This block anchors the five finger cords of a prosthetic hand on its forearm shell and guides the pins that tighten them. Datum: its front edge, on the saddle's top surface.

- Saddle 34 wide, standing 4 above the shell's crown, its top edges rounded by 3, with a central groove 13.6 at the neck, 18.6 at the foot and 3.3 deep. The groove is blind at the datum and open behind. Length available: 24 mm.
- Five pins, 5.8 wide × 5.2 high × 26 long, 9 mm apart. Each starts with its front end 13 mm ahead of the datum and must draw back by at least 8 mm without turning.
- Each pin is drawn by a 2.9 × 19 mm screw from behind, head 5.5 mm.
- Each cord pulls forward with up to 54 N, 270 N in all.
- A latch leaf 6 wide and 1.2 thick enters the groove from behind, 22 mm long, its underside 3 below the saddle top. It must be free to rise by 1.2.
- 50 a year, worn outdoors.

Five pins must slide straight while 270 N pulls the block forward. I let the block's own dovetail take that pull against the groove's blind end. Behind its front 1.6 mm the dovetail is hollowed for the latch leaf and has 29 mm² left: 270 / 29 = 9 MPa.

It is printed in PLA, standing on its back wall, so channels and dovetail rise upright without support. The layers then lie across the pull, but the load enters at the back wall and leaves at the front, so they are pressed together.

The channels are 6.4 × 5.8 mm, 0.3 mm clear of each pin face, with 2.6 mm walls between them. They are 21.5 mm deep, which gives 8.5 mm of draw. The 2.5 mm back wall has 3.4 mm holes; a 5.5 mm screw head bears on 14.7 mm² there, under 4 MPa. Side skirts reach 3 mm down past the saddle with 0.4 mm of play at their lower edges.

The part in build123d (millimetres):

```python
"""Tensioner block. The origin is under its front edge, on the saddle."""

from build123d import *

PLAY = 0.4  # beside the saddle and ahead of the latch leaf, whose room also ends so far below the saddle's top
LEAD = 0.4  # lead-in chamfers
SADDLE_WIDE = 34
DOVE_NECK, DOVE_FOOT, DOVE_DEEP = 13, 18, 3  # widths at neck and foot, and depth
SLIDE = 0.3
LEAF_LONG = 22
LEAF_WIDE = 6
BLOCK_LONG = 24
BLOCK_WIDE = 48
BLOCK_HIGH = 8.4
BLOCK_BACK = 2.5
DRAW_PITCH, DRAW_Z = 9, 4.1  # the tensioner pins
DRAW_WIDE = 5.8
DRAW_HIGH = 5.2
DRAW_SCREW = 2.9


def both_sides(half):
    """Corners (y, z, ...) of one side, after their mirror images."""
    return [(-y, *rest) for y, *rest in reversed(half)] + half


def dovetail(grow):
    """Hangs from z = 0."""
    with BuildSketch() as section:
        Polygon(*both_sides([(DOVE_FOOT / 2 + grow, -DOVE_DEEP - grow), (DOVE_FOOT / 2 + grow, 0.4 - DOVE_DEEP), (DOVE_NECK / 2 + grow, -0.4), (DOVE_NECK / 2 + grow, 0)]), align=None)
    return section.sketch


with BuildPart() as block:
    with BuildSketch(Plane.YZ) as section:
        with Locations((0, BLOCK_HIGH)):
            Rectangle(BLOCK_WIDE, BLOCK_HIGH + DOVE_DEEP, align=(Align.CENTER, Align.MAX))
        fillet(section.vertices().group_by(Axis.Y)[-1], 3)
        Rectangle(SADDLE_WIDE + 2 * PLAY, DOVE_DEEP, align=(Align.CENTER, Align.MAX), mode=Mode.SUBTRACT)
        add(dovetail(0))
    extrude(amount=BLOCK_LONG, dir=(-1, 0, 0))
    # room for the latch leaf
    with Locations((-BLOCK_LONG, 0, -PLAY)):
        Box(LEAF_LONG + PLAY, LEAF_WIDE + 2 * SLIDE, DOVE_DEEP, align=(Align.MIN, Align.CENTER, Align.MAX), mode=Mode.SUBTRACT)
    with BuildSketch(Plane.YZ), Locations((0, DRAW_Z)), GridLocations(DRAW_PITCH, 0, 5, 1):
        Rectangle(DRAW_WIDE + 2 * SLIDE, DRAW_HIGH + 2 * SLIDE)
    extrude(amount=BLOCK_BACK - BLOCK_LONG, mode=Mode.SUBTRACT)
    chamfer([edge for mouth in block.faces().sort_by(Axis.X)[-1].inner_wires() for edge in mouth.edges()], LEAD)
    with BuildSketch(Plane.YZ), Locations((0, DRAW_Z)), GridLocations(DRAW_PITCH, 0, 5, 1):
        Circle((DRAW_SCREW + 0.5) / 2)
    extrude(amount=-BLOCK_LONG, mode=Mode.SUBTRACT)

result = block.part
```
